- Sets the height of one end of a bearing head on its pedestal, so that two bearings 1.1 m apart come into line within 0.05 mm.
- Nominal gap 1 mm; the correction may be 0.5 mm either way.
- Datum: inner edge of the pedestal's top, which is 102 mm wide. On one line across it stand two M12 screws, at 15 and 72 mm, and an 8 mm dowel at 44 mm.
- The pedestal ends 14 mm beyond that line.
- The dowel hole is reamed through head and pedestal after alignment.
- Load: up to 10 kN from weight and drive torque, besides the screws' clamping.
- Indoors, between painted parts with bare seats.
- 80 a year.

The shim has to be flat, stay free of rust between bare seats and come in several thicknesses. Stainless 304 strip is sold to gauge, so a laser cuts the same outline from 0.5 to 1.5 mm stock and no face needs machining. The nominal one is 1 mm.

At 100 x 26 mm it covers nearly the full width of the seat and stays 1 mm inside the pedestal's end. After the holes about 2,200 mm² remain, so 10 kN adds only 4.5 MPa.

The screw holes are 13.5 mm. The dowel's hole is 11 mm, which leaves 1.5 mm all round: the reamer and the dowel never touch the shim, and it has no say in the head's position. Deburring matters most here, since a burr would add to the thickness.

CAD program (build123d, mm):

```python
"""Head shim. Picked from 0.5 to 1.5 thick until both bearings stand in line within 0.05"""

from build123d import *

PEDESTAL_T = 12
TOP_W = 102
SHIM = (100, 26, 1)             # under each end of a head
HEAD_BOLT_Z = (27, 84)
HEAD_DOWEL_Z = 56
CLEAR = {4: 4.5, 5: 5.5, 6: 6.6, 8: 9, 10: 11, 12: 13.5}
CUT = Mode.SUBTRACT

with BuildPart() as part:
    with BuildSketch():
        with Locations((TOP_W / 2, 0)):
            RectangleRounded(*SHIM[:2], 2)
        with Locations(*[(z - PEDESTAL_T, 0) for z in HEAD_BOLT_Z]):
            Circle(CLEAR[12] / 2, mode=CUT)
        with Locations((HEAD_DOWEL_Z - PEDESTAL_T, 0)):
            Circle(CLEAR[10] / 2, mode=CUT)
    extrude(amount=SHIM[2])

result = part.part
```
